Needed: 2400 insulating boards a year, eight per transformer. Each lies between a core yoke and the steel clamp that squeezes it, halfway between two limbs. It passes on the clamping force and keeps the clamp from earthing the core.

Datum: the axis of the yoke bolt.
- Clamp side: a steel plate 310 long, 80 high and 6 thick, centred on the datum and welded to the clamp. The clamp's back stands 8 mm from the core.
- Core side: the yoke's outer packet, 50 high. Above and below it, stepped fillers 300 long are bonded to the board; they reach from 26 to 45 mm from the datum.
- The bolt runs in an insulating tube, 17 mm outside.
- Room: 325 mm between the insulating strips on the two limbs.
- Load: 16 kN from the bolt. The clamp also tries to roll, which moves this force toward one long edge.
- Dry indoor room, up to 40 °C.

The board has to insulate and carry pressure in a 2 mm gap: 8 mm between core and clamp, less the 6 mm steel plate. I saw it from G10 glass-epoxy strip and drill one hole.

Pressure is no difficulty. On the outer packet alone it is about 16,000 / (310 x 50) = 1 MPa. If the clamp rolls until only a strip 300 x 10 carries, it is 5 MPa, and the laminate stands some hundreds across its thickness.

The outline is 320 x 90. It overlaps the steel plate by 5 mm on every side, so the plate's edges cannot touch the core. The height also gives both fillers their full 19 mm of bonding width. The length leaves 2.5 mm to the limb's strip at each end.

The 18 mm hole clears the tube by 0.5 mm all round.

CAD program (build123d, mm):

```python
"""Clamp board."""

from build123d import *

CORE_STEPS = [(145, 74), (135, 87), (125, 96), (110, 106), (95, 113), (75, 120), (50, 126)]  # sheet width, half depth of the stack
CORE_Y = CORE_STEPS[-1][1]
TIE_T = 6
STRIP_T = 2
CLAMP_Y = CORE_Y + STRIP_T + TIE_T
DOUBLER_T = 6
BOARD_L, BOARD_H, BOARD_T = 320, 90, CLAMP_Y - CORE_Y - DOUBLER_T
YOKE_HOLE = 18
UP = (Align.CENTER, Align.CENTER, Align.MIN)

with BuildPart() as part:
    Box(BOARD_L, BOARD_H, BOARD_T, align=UP)
    Hole(YOKE_HOLE / 2)

result = part.part
```
